- Job: mount a servo motor on its machine, and carry the fixed shaft bearing and the shaft seal.
- Datum: mounting face; depths run rearward.
- Machine: 70 mm square face, 60 j6 pilot 2.5 mm high, M5 screws from behind on a 75 mm circle at 45°.
- A pulley hub up to 50 mm across seats on the shaft's shoulder at 0 and must turn freely.
- Bearing: 32 mm outside, from 7 to 16 mm, held both ways; a 0.3 mm shim and a 1.2 mm bore retaining ring follow it.
- Seal: 25 mm outside, from 1 to 6 mm. A shaft retaining ring, 21 mm over its lugs, turns at 6 to 7 mm.
- Motor housing: face at 13.5 mm, bore 59 mm, M4 threads at (±16, ±30.2), 3 mm dowel at (10, -31.5) standing 4 mm proud. Winding insulation begins at 21 mm; a 0.3 mm insulating ring, glued to the flange's rear end, lies in front of it.
- Loads: 254 N radial, 80 N axial, 9 N m. IP65.
- Yearly need: 1,200.

Pilot, bearing seat and housing spigot must share one axis, so this is a turned part. Square 6061-T6 bar already has the 70 mm sides, and 1,200 a year does not need a casting tool.

- A 52 mm recess with its floor 1 mm behind the face lets the pulley hub run free.
- The bearing stops on a shoulder with a 23 mm bore, which clears the turning ring's lugs. The hub runs on to 20.5 mm, leaving 3 mm of metal behind the ring groove and 0.5 mm to the winding insulation, of which the insulating ring takes 0.3 mm.
- The spigot carries an O-ring groove that squeezes 1.5 mm cord to 1.2 mm.
- Counterbores of 7.5 x 4.5 mm sink the M4 heads below the mounting face and clear the pilot by 0.4 mm.
- Corners turned to 87 mm leave 3.25 mm outside the 5.5 mm mounting holes.
- The dowel hole is 3.2 mm, so the spigot alone centres the flange.

The part in CadQuery (millimetres):

```python
"""Front flange."""

from math import cos, radians, sin, tan
import cadquery as cq

SQUARE = 70
EDGE, LEAD_IN = 0.3, 0.5
SPIGOT_PLAY = 0.05
CORNERS = (45, 135, 225, 315)
CLEARANCE = {2.5: 2.7, 3: 3.4, 4: 4.5}
GROOVE_W = 2
GROOVE_DEPTH = 1.2
DOWEL_D, DOWEL_L = 3, 8  # sets the flange's angle on the motor housing
DOWEL_HOLE = DOWEL_L / 2 + 0.5
DOWEL_FREE = DOWEL_D + 0.2
FLANGE_T, FLANGE_D, FLANGE_CHAMFER = 13.5, 87, 0.6
PILOT_D, PILOT_H = 60, 2.5
RECESS_D, RECESS_FLANK, RECESS_Z = 52, 1, 1  # the floor lies behind the shaft's shoulder, so that a hub seats on that and runs free
BOLT_CIRCLE, MOUNT_HOLE = 75, 5.5
SEAL_D, SEAL_W, SEAL_X = 25, 5, RECESS_Z
WEB_D, HUB_END, FRONT_GROOVE = 23, 20.5, 16.5
FRONT_SCREW_AT = (16, 30.2)
COUNTERBORE_D = 7.5
COUNTERBORE_DEPTH = 4.5
FRONT_DOWEL_AT = (10, -31.5)
FRONT_BEARING, FRONT_BEARING_X = (15, 20.4, 21, 32, 9), 7
BORE_RING_D, BORE_RING_T = 33.7, 1.2  # DIN 472 32, which wants 2.6 of hub beyond its groove
RING_PLAY = 0.1
SHIM = (31.9, 22, 0.3)  # DIN 988, picked in steps of 0.05 so that the fixed bearing has no end play
BORE_RING_X = FRONT_BEARING_X + FRONT_BEARING[4] + SHIM[2]
FRONT_BORE = 59


def polar(r, angle):
    return r * cos(radians(angle)), r * sin(radians(angle))


def four(x, y):
    return [(x, y), (-x, y), (-x, -y), (x, -y)]


CORNER_HOLES = [polar(BOLT_CIRCLE / 2, a) for a in CORNERS]
FRONT_SCREWS = four(*FRONT_SCREW_AT)


def ring_groove(d, z):
    """An O-ring groove in a spigot for a bore d, from z upward."""
    land, root = (d - SPIGOT_PLAY) / 2, d / 2 - GROOVE_DEPTH
    return [(land, z), (root, z), (root, z + GROOVE_W), (land, z + GROOVE_W)]


def turned(points):
    """A round piece, from the (radius, z) points of half its section."""
    return cq.Workplane("XZ").polyline(points).close().revolve(360, (0, 0), (0, 1))


def blind_hole(d, depth):
    """What a drill takes out below z = 0."""
    return turned([(0, 0), (d / 2, 0), (d / 2, -depth), (0, -depth - d / 2 * tan(radians(20)))])


def dowel_hole(d):
    return blind_hole(d, DOWEL_HOLE + 1)


FRONT_SPIGOT_R = (FRONT_BORE - SPIGOT_PLAY) / 2
FRONT_SEAT_R = FRONT_BEARING[3] / 2
FLANGE_PILOT_SIDE = [
    (PILOT_D / 2 - EDGE, -PILOT_H), (PILOT_D / 2, EDGE - PILOT_H), (PILOT_D / 2, 0),
    (FLANGE_D / 2 - FLANGE_CHAMFER, 0), (FLANGE_D / 2, FLANGE_CHAMFER),
]
FLANGE_SPIGOT_SIDE = [
    (FRONT_SPIGOT_R - LEAD_IN, HUB_END), (FRONT_SPIGOT_R, HUB_END - LEAD_IN), (FRONT_SPIGOT_R, FLANGE_T),
    (FLANGE_D / 2 - EDGE, FLANGE_T), (FLANGE_D / 2, FLANGE_T - EDGE),
]
FLANGE_BEARING_SEAT = [
    (FRONT_SEAT_R + LEAD_IN, HUB_END), (FRONT_SEAT_R, HUB_END - LEAD_IN), (FRONT_SEAT_R, FRONT_BEARING_X), (WEB_D / 2, FRONT_BEARING_X),
]
FLANGE_SEAL_SEAT = [
    (RECESS_D / 2 + RECESS_FLANK, -PILOT_H), (RECESS_D / 2, RECESS_Z), (SEAL_D / 2 + LEAD_IN, RECESS_Z),
    (SEAL_D / 2, RECESS_Z + 2 * LEAD_IN), (SEAL_D / 2, SEAL_X + SEAL_W), (WEB_D / 2, SEAL_X + SEAL_W),
]

bore_ring_groove = (
    cq.Workplane("XY", origin=(0, 0, BORE_RING_X - RING_PLAY))
    .circle(BORE_RING_D / 2)
    .extrude(BORE_RING_T + RING_PLAY)
)
from_below = cq.Workplane(cq.Plane(origin=(0, 0, 0), xDir=(1, 0, 0), normal=(0, 0, -1)))

flange = (
    turned(FLANGE_PILOT_SIDE + FLANGE_SPIGOT_SIDE[::-1] + FLANGE_BEARING_SEAT + FLANGE_SEAL_SEAT[::-1])
    .intersect(cq.Workplane("XY").box(SQUARE, SQUARE, SQUARE))
    .cut(turned(ring_groove(FRONT_BORE, FRONT_GROOVE)))
    .cut(bore_ring_groove)
    .copyWorkplane(from_below)
    .pushPoints(CORNER_HOLES)
    .hole(MOUNT_HOLE)
    .copyWorkplane(from_below)
    .pushPoints(FRONT_SCREWS)
    .cboreHole(CLEARANCE[4], COUNTERBORE_D, COUNTERBORE_DEPTH)
    .cut(dowel_hole(DOWEL_FREE).translate((*FRONT_DOWEL_AT, FLANGE_T)))
)

result = flange
```
